Design the outer half of a robot's thigh. It holds the drive that works the knee by crank and rod; an inner half, bolted to the hip, closes it at the seam.

From the hip axis: y up, z out from the seam, mm.
- Drive on the hip axis: mounting face z = 31.5, spigot 74, six M4 on 85, heads on the seam side. Body 112, with lengthwise flutes 3.5 deep every 30 degrees, open at both ends.
- Crank: sweeps a radius of 49.5 below z = 14.
- Knee at y = -230: 15 mm axle; the shank's hub reaches z = 17 and turns through 120 degrees.
- A cable from the drive's cap dips into the thigh and out again lower down; its plug needs a 13 mm opening.
- Loads: 147 N m from the drive, 3.9 kN at this half's knee bearing.
- Dry stage use; 500 a year.

The drive's torque and half of the load at the knee end in this half, so it is one piece of 6061, milled from block in two set-ups.

A barrel of 60 mm radius surrounds the drive up to z = 48. Its recess of 113.5 mm leaves a wall of 3.25 mm, thinned to 1.2 mm where screw heads pass. The barrel's outer chamfer is 0.3 mm, which leaves 0.9 mm of that at the rim; one of 1 mm would leave only 0.2 mm, a sharp edge that burrs and breaks. The drive sits on a 10 mm web, and below that a 102 mm pocket gives the crank 1.5 mm of room.

Under the barrel the half tapers from 37 mm to 28 mm at the knee, hollowed to 3 mm walls, which thin to 1.5 mm inside the 7 mm rounded edge at the lower ends of the pockets. The knee cheek stands at z = 17.5 and takes a flanged bush, 9 mm long: 3,900 / (15 × 9) = 29 MPa.

The six M4 seam screws below the barrel alone would let the seam open at the hip. So six M3 join them, on a radius of 55.5 mm, where a driver reaches them along the drive's flutes. One close dowel locates the halves and a looser one clocks them. Two 16 mm holes take rubber grommets for the cable.

CAD program (FreeCAD, mm):

```python
"""Left outer thigh."""

import math
import FreeCAD as App
import Part
from FreeCAD import Vector

PIN_SEAT = 0.02
PILOT = 0.1  # play of a centring spigot
LEAD = 0.3  # lead-in chamfer
METRIC = {3: (0.5, 3.4, 6.2), 4: (0.7, 4.5, 7.8)}  # pitch, clear, counterbore
DRILL_POINT = 140
BUSH_WALL = 1  # of steel-backed PTFE bushes, and their flanges
FLANGE_SCREWS = 6
NOSE_D = 74
FACE_Z = 19  # the mounting face
PLATE = 10  # thickness of the ring that it is bolted to
MOUNT = (4, 85)  # thread, circle
DRIVE_D = 112  # over the motor
THIGH = 230
KNEE_DRIVE_Z = 12.5
BARREL_R, BARREL_Z, THIGH_STEP = 60, 48, -66
LEG_WALL, POCKET_R, BOSS_R = 3, 5.5, 5
THIGH_OUTLINE = [(-59.5, 8, 9), (-57, -218, 12), (-6, -258, 24), (24, -246, 19), (26, -180, 120), (60, 0, 9)]  # corners: x (toward the back), y, rounding
THIGH_HALF = (37, 28)  # thickness at the step and at the knee
THIGH_EDGE = 7
THIGH_SCREWS = [(-52.5, -82), (-52, -134), (-51.5, -184), (38.5, -82), (28.5, -134), (21, -174)]
BARREL_SCREW_R, BARREL_SCREWS, BARREL_GRIP = 55.5, (0, 30, 60, 120, 150, 180), 23  # driven along the knee drive's flutes
THIGH_DOWELS = [(0, BARREL_SCREW_R), (25, -154)]  # the first locates the inner half, the second clocks it
THIGH_GROMMETS = [(12, -86), (-4, -174)]
THIGH_BAYS = (-108, -150, -200)
KNEE_GAP = 17.5
SIDE_GAP, END_PLAY = 0.5, 0.1  # beside a rod or hub, and what of it a pivot's flanged bushes leave
KNEE_BUSH = (15, 9, 23)
KNEE_CRANK, KNEE_EYE = 38, 11.5
GROMMET = (13, 16, 20, 17.4, 2)  # bore, which a Nano-Fit plug passes; hole, rim, lip, their height
UP, DOWN = Vector(0, 0, 1), Vector(0, 0, -1)


def polar(radius, angle):
    return radius * math.cos(math.radians(angle)), radius * math.sin(math.radians(angle))


def turned(*corners):
    """A turned piece through (diameter, z) corners."""
    points = [Vector(d / 2, 0, z) for d, z in corners]
    return Part.Face(Part.makePolygon(points + points[:1])).revolve(Vector(0, 0, 0), UP, 360)


def outline(corners, radius=0):
    """A face through (x, y) corners, rounded by a third number or else by radius."""
    points = [Vector(c[0], c[1], 0) for c in corners]
    bends = []
    for k, corner in enumerate(corners):
        here = points[k]
        r = corner[2] if len(corner) > 2 else radius
        if not r:
            bends.append((here,))
            continue
        back = (points[k - 1] - here).normalize()
        on = (points[(k + 1) % len(points)] - here).normalize()
        half = back.getAngle(on) / 2
        middle = (back + on).normalize()
        reach = r / math.tan(half)
        bends.append((here + back * reach, here + middle * (r / math.sin(half) - r), here + on * reach))
    edges = []
    for k, bend in enumerate(bends):
        if len(bend) == 3:
            edges.append(Part.Arc(*bend).toShape())
        edges.append(Part.LineSegment(bend[-1], bends[(k + 1) % len(bends)][0]).toShape())
    return Part.Face(Part.Wire(edges))


def disc(x, y, radius):
    """A round face, its seam toward the outside of the limb."""
    centre = Vector(x, y, 0)
    face = Part.Face(Part.Wire(Part.makeCircle(radius, centre)))
    return face.rotated(centre, UP, 180) if x < 0 else face


def seats(points, out=UP):
    """Places of holes and screws: z points out of the face."""
    return [App.Placement(Vector(*p), App.Rotation(UP, out)) for p in points]


def bolt_circle(circle, z, out=UP, count=FLANGE_SCREWS, clock=0):
    return seats([(*polar(circle / 2, clock + k * 360 / count), z) for k in range(count)], out)


def sink(places, *corners):
    """The tools for a round hole of the given half section at each place."""
    tool = turned(*corners)
    return [tool.transformed(place.toMatrix()) for place in places]


def point_of(d):
    return d / 2 / math.tan(math.radians(DRILL_POINT / 2))


def drilled(places, d, length):
    return sink(places, (0, 0), (d, 0), (d, -length), (0, -length))


def bored(places, d, length, edge=LEAD):
    return sink(places, (0, 0), (d + 2 * edge, 0), (d, -edge), (d, -length), (0, -length))


def tapped(places, m, depth):
    pitch = METRIC[m][0]
    core, floor = m - pitch, depth + 2 * pitch
    return sink(places, (0, 0), (m, 0), (m, -depth), (core, -depth), (core, -floor), (0, -floor - point_of(core)))


def reamed(places, d, depth, overrun=1):
    return sink(places, (0, 0), (d, 0), (d, -depth), (d - 0.2, -depth), (d - 0.2, -depth - overrun), (0, -depth - overrun - point_of(d - 0.2)))


def counterbored(places, m, grip, above):
    """Each place is the face that the screw's head bears on."""
    pitch, clear, counterbore = METRIC[m]
    return sink(places, (0, above), (counterbore, above), (counterbore, 0), (clear, 0), (clear, -grip), (0, -grip))


def tapered_slab(corners, upper, lower, edge):
    """Half a limb on its seam: as thick as upper (y, z) and lower say, with a rounded edge."""
    slope = (upper[1] - lower[1]) / (upper[0] - lower[0])
    profile = [Vector(-100, y, z) for y, z in (
        (-300, -10), (100, -10), (100, upper[1] + slope * (100 - upper[0])), (-300, upper[1] + slope * (-300 - upper[0])))]
    wedge = Part.Face(Part.makePolygon(profile + profile[:1])).extrude(Vector(200, 0, 0))
    slab = outline(corners).extrude(UP * (2 * upper[1])).common(wedge)
    top = max(slab.Faces, key=lambda f: f.CenterOfMass.z)
    return slab.makeFillet(edge, top.Edges)


def bay(corners, bosses, top, bottom, barrel=0):
    """The face of a pocket that leaves a limb's wall and its screw bosses standing, and a barrel of the given radius."""
    room = outline([c[:2] for c in corners]).makeOffset2D(-LEG_WALL - POCKET_R)  # the limb's roundings lie clear of the bays
    low, high = bottom + POCKET_R, top - POCKET_R
    room = room.common(outline([(-100, low), (100, low), (100, high), (-100, high)]))
    if barrel:
        room = room.cut(disc(0, 0, barrel + POCKET_R))
    for x, y in bosses:
        room = room.cut(disc(x, y, BOSS_R + POCKET_R))
    return Part.Compound([face.makeOffset2D(POCKET_R) for face in room.Faces])


def bay_floor(y, upper, lower):
    return round(upper[1] + (lower[1] - upper[1]) * (y - upper[0]) / (lower[0] - upper[0]) - LEG_WALL, 1)


def pivot_seat(y, gap, bush):
    """A cheek's bore, with the spot face for its bush's flange"""
    outside, flange, sunk = bush[0] + 2 * BUSH_WALL, bush[2] + 1, -(SIDE_GAP - END_PLAY - BUSH_WALL)
    edge = 0.8
    return sink(seats([(0, y, gap)], DOWN), (0, 0), (flange, 0), (flange, -sunk), (outside + 2 * edge, -sunk),
                (outside, -sunk - edge), (outside, -2 * bush[1]), (0, -2 * bush[1]))


THIGH_TAPER = (THIGH_STEP, THIGH_HALF[0]), (-THIGH, THIGH_HALF[1])
CRANK_ROOM = 2 * (KNEE_CRANK + KNEE_EYE + 1.5)

face = KNEE_DRIVE_Z + FACE_Z
thigh = tapered_slab(THIGH_OUTLINE, *THIGH_TAPER, THIGH_EDGE)
thigh = thigh.cut(Part.makeBox(200, 400, 50, Vector(-100, -300, THIGH_HALF[0])))  # level round the barrel
barrel = turned((0, 0), (2 * BARREL_R, 0), (2 * BARREL_R, BARREL_Z - LEAD), (2 * BARREL_R - 2 * LEAD, BARREL_Z), (0, BARREL_Z))  # a larger chamfer would leave a sharp edge where the screws' heads pass
thigh = thigh.fuse(barrel).removeSplitter()
thigh = thigh.cut(drilled(seats([(0, 0, BARREL_Z)]), DRIVE_D + 1.5, BARREL_Z - face))
thigh = thigh.cut(drilled(seats([(*polar(BARREL_R - 1.2 - POCKET_R, angle), BARREL_Z) for angle in BARREL_SCREWS]), 2 * POCKET_R, BARREL_Z - face))  # the screws' heads pass
thigh = thigh.cut(counterbored(seats([(*polar(BARREL_SCREW_R, angle), BARREL_GRIP) for angle in BARREL_SCREWS]), 3, BARREL_GRIP, face - BARREL_GRIP))

# Pockets the barrel, and leaves its rim standing round the screws.
depth = face - PLATE
thigh = thigh.cut(drilled(seats([(0, 0, 0)], DOWN), CRANK_ROOM, depth))
thigh = thigh.cut(bay(THIGH_OUTLINE, THIGH_SCREWS, -2 * BOSS_R, THIGH_BAYS[0]).extrude(UP * depth))

# Pockets the thigh, and opens it between its cheeks for the shank's hub and lever.
for bottom in THIGH_BAYS:
    room = bay(THIGH_OUTLINE, THIGH_SCREWS + THIGH_DOWELS, 0, bottom, BARREL_R)
    thigh = thigh.cut(room.extrude(UP * bay_floor(bottom, *THIGH_TAPER)))
knee = outline([(-44, -186), (-52, -210, 3), (-70, -210), (-70, -270), (40, -270), (40, -186)], POCKET_R)
thigh = thigh.cut(knee.extrude(UP * KNEE_GAP))
thigh = thigh.cut(pivot_seat(-THIGH, KNEE_GAP, KNEE_BUSH))
thigh = thigh.cut(reamed(seats([(*p, 0) for p in THIGH_DOWELS], DOWN), 4 - PIN_SEAT, 6))
thigh = thigh.cut(tapped(seats([(*p, 0) for p in THIGH_SCREWS], DOWN), 4, 10))

# The bore and the screw holes by which the thigh carries the knee drive.
thigh = thigh.cut(bored(seats([(0, 0, face)]), NOSE_D + PILOT, PLATE))
thigh = thigh.cut(counterbored(bolt_circle(MOUNT[1], face - PLATE + MOUNT[0], DOWN, clock=30), MOUNT[0], PLATE - MOUNT[0], MOUNT[0]))

grommet_places = seats([(*p, bay_floor(bottom, *THIGH_TAPER) + LEG_WALL) for p, bottom in zip(THIGH_GROMMETS, THIGH_BAYS[::2])])
thigh = thigh.cut(sink(grommet_places, (0, 10), (GROMMET[2] + 1, 10), (GROMMET[2] + 1, 0), (GROMMET[1], 0), (GROMMET[1], -LEG_WALL), (0, -LEG_WALL)))

result = thigh.removeSplitter()
Part.show(result)
```
